A hand knob sets the friction brake on a microscope's lifting arm. This nut joins the knob to the brake's M8 draw bolt and presses on a pair of cup springs.
- Datum: the springs' outer face, square to the bolt. The springs are 16 mm outside and 8.2 mm inside.
- The bolt stands 10.9 mm out of that face as set, and comes up to 2 mm further as the springs flatten and the brake's linings wear.
- The knob's face seats 20 mm out from the datum. Its bore is 8 mm wide and 21 mm deep, and a 3 mm pin crosses it 13 mm from that face.
- Pull 700 N as set, and 1,800 N when a hand puts 3 N m on the knob.
- Wiped with disinfectant; 200 needed yearly.

The nut passes hand torque one way and bolt pull the other, so it is one solid piece of stainless steel, turned and tapped from bar. It needs no coating that the springs could rub off.

Its body is 16 mm across, as wide as the springs, and 20 mm long to set the knob's distance. The M8 thread is blind and 13 mm deep: the bolt fills 10.9 mm of it as set and cannot bottom before the springs are flat. The tap drill runs on to 15.5 mm, which leaves 4.5 mm of solid metal before the shoulder.

The spigot is 7.95 mm in diameter and 20 mm long, 1 mm short of the knob's bore, so the knob seats on the shoulder. A 3 mm cross hole takes the pin. At 3 N m the section through that hole sees about 45 MPa in torsion.

The model, in OpenSCAD:

```openscad
// Brake nut. Its face on the springs lies on z = 0, and outward, toward the knob, is -z.

$fn = 96;

PITCH = 1.25;
KNOB_BORE = 8;
KNOB_SPIGOT = 20;
KNOB_PIN = 3;
KNOB_PIN_Z = 13;
CLAMP_BOLT = 8;
CLAMP_SLEEVE = 16;
CLAMP_NUT = 20;
CLAMP_THREAD = 13;
eps = 0.01;


// Blind thread down from z = 0, with the tap drill's hole running on below it.
module tapped(d, depth) {
    translate([0, 0, -depth])
        cylinder(d = d, h = depth + eps);
    translate([0, 0, -depth - 2 * PITCH])
        cylinder(d = d - PITCH, h = depth + 2 * PITCH + eps);
}


// A profile of [diameter, z], revolved about z.
module turned(profile) {
    rotate_extrude()
        polygon([for (p = profile) [p[0] / 2, p[1]]]);
}


// The corners of a screw's lower end, on which a knob is pinned, from the axis to its shoulder.
function knob_spigot(end) = [
    [0, end],
    [KNOB_BORE - 1, end],
    [KNOB_BORE - 0.05, end + 0.5],
    [KNOB_BORE - 0.05, end + KNOB_SPIGOT]
];


module knob_screw(profile) {
    difference() {
        turned(profile);
        translate([0, 0, profile[0][1] + KNOB_SPIGOT - KNOB_PIN_Z])
            rotate([0, 90, 0])
                cylinder(d = KNOB_PIN, h = 2 * KNOB_BORE, center = true);
    }
}


BRAKE_NUT = concat(
    knob_spigot(-CLAMP_NUT - KNOB_SPIGOT),
    [
        [CLAMP_SLEEVE, -CLAMP_NUT],
        [CLAMP_SLEEVE, -0.5],
        [CLAMP_SLEEVE - 1, 0],
        [0, 0]
    ]
);

difference() {
    knob_screw(BRAKE_NUT);
    tapped(CLAMP_BOLT, CLAMP_THREAD);
}
```
